Users undo this piece by hand to take a 65 g centrifuge rotor off its drive, then lift the rotor by it. Heights are from the top of the rotor's floor, which has a 10 mm hole and is 34 mm wide: inside the hole, a steel bush ends at -0.4 mm with a 2 mm web tapped M4 x 0.7, on which lies a disc spring, 8 x 4.2 mm and about 0.5 mm high when squeezed. The drive's M4 thread runs from -6.4 to -11.1 mm, below a 4.5 mm guide bore, and the closed lid is 19.2 mm above the floor. Finger tightening gives about 190 N of clamp. It is washed with ethanol and autoclaved; yearly need 3,000.

It must leave the drive but stay with the rotor. Only the last 3.7 mm of the 10 mm shank is threaded; above it a 3 mm waist turns freely in the bush's thread. After five turns the thread is out of the drive and catches under the bush's web, so the rotor rises with the screw. The waist carries the clamp at 190 / 7.1 = 27 MPa.

The 12.5 mm flange presses the disc spring and overlaps the 10 mm hole, standing up to 0.1 mm above the floor, so it holds the rotor on its bush without squeezing the plastic. A cone leads up to an 8 mm knurled grip, which ends 3.6 mm under the closed lid.

Stainless 303 stands the washing and turns well. Head and knurl are cut from the bar first, then seat, waist and thread from the other end.

CAD program (CadQuery, mm):

```python
"""Rotor screw, head up. Z = 0 is the flange's underside, 0.1 mm above the top of the rotor's floor."""

import cadquery as cq

SCREW_D, SCREW_L, FLANGE_D, FLANGE_H, NECK_H, GRIP_D, HEAD_H = 4, 10, 12.5, 3, 5.5, 8, 15.5  # the grip's knurl is drawn plain
THREAD_L = 3.7
WAIST_D = 3
SCREW_HEAD = [(0, HEAD_H), (GRIP_D / 2 - 0.5, HEAD_H), (GRIP_D / 2, HEAD_H - 0.5), (GRIP_D / 2, NECK_H), (FLANGE_D / 2, FLANGE_H), (FLANGE_D / 2, 0)]

screw = (
    cq.Workplane("XZ")
    .polyline([(0, -SCREW_L), (SCREW_D / 2 - 0.5, -SCREW_L), (SCREW_D / 2, 0.5 - SCREW_L), (SCREW_D / 2, THREAD_L - SCREW_L), (WAIST_D / 2, THREAD_L - SCREW_L),
               (WAIST_D / 2, 0), *SCREW_HEAD[::-1]])
    .close()
    .revolve(360, (0, 0), (0, 1))
)

result = screw
```
